- When a pool vacuum is lifted out, the water in its bowl must run off through the floor. While it cleans, the pump's suction must not draw water in by the same way.
- Datum: centre of the drain opening, z 0 on the underside of the bowl's floor.
- Floor: 3.5 thick. Opening 36 diameter, crossed by four spokes 3 wide that carry a 10 mm hub with a 4 mm hole.
- Above: a fine screen, its frame's underside at z 9.5.
- Below: the pool floor at z −9.
- Head of water when lifted: about 60 mm, which gives some 0.5 N over the opening.
- Chlorinated water; fitted by hand, without tools.
- 60,000 a year.

Half a newton has to open it, so the valve is a soft umbrella under the floor: the water's weight bends its skirt down, and suction from inside pulls it flat against the floor.

The skirt is 42 mm across and overlaps the opening by 3 mm all round. It thins from 2 mm at the middle to 0.8 mm at the lip, so the lip gives first while the middle stays put. At rest it hangs only 2 mm below the floor, which leaves 7 mm to bend into.

A 4 mm stem passes through the hub and ends in a barb 5.4 mm across. It has to be pulled through from above, and then holds by itself. Its taper ends at z 7, below the screen, and runs on into a tail to pull by.

Without the tail there is nothing to pull: put in from below, the barb jams with its tip only 1.5 mm into the hub's hole, which is 3.5 mm deep, and a soft stem swells when it is pushed. The tail is 15 mm long, so it then stands 13 mm out of the hub for the fingers. It starts as thick as the tip, 2.4 mm, with no step to tear at, and thins to 2 mm at its end. Straight, it would reach z 22. The screen goes on after the valve and bends it over under the mesh, which lies at z 11. There it stays clear of the screen's frame, which begins 16.5 mm from the middle.

Silicone stays flexible in chlorinated water and stretches enough for the barb to strip out of a simple press mould. The flash line lies at the back of the lip, away from the sealing face.

The model, in CadQuery:

```python
"""Drain valve."""

import cadquery as cq

WALL = 3.5  # the bowl's floor
DRAIN_D = 36
DRAIN_STEM = 4
DRAIN_TAIL = 15  # pulls the barb through the hub; drawn straight, as moulded, before the screen bends it over

r, stem = DRAIN_D / 2 + 3, DRAIN_STEM / 2
result = (
    cq.Workplane("XZ")
    .polyline([
        (0, -2), (6, -2), (r, -0.8), (r, 0), (stem, 0), (stem, WALL), (stem + 0.7, WALL), (stem + 0.7, WALL + 0.6),
        (stem - 0.8, WALL + 3.5), (stem - 1, WALL + 3.5 + DRAIN_TAIL), (0, WALL + 3.5 + DRAIN_TAIL),
    ])
    .close()
    .revolve(360, (0, 0), (0, 1))
)
```
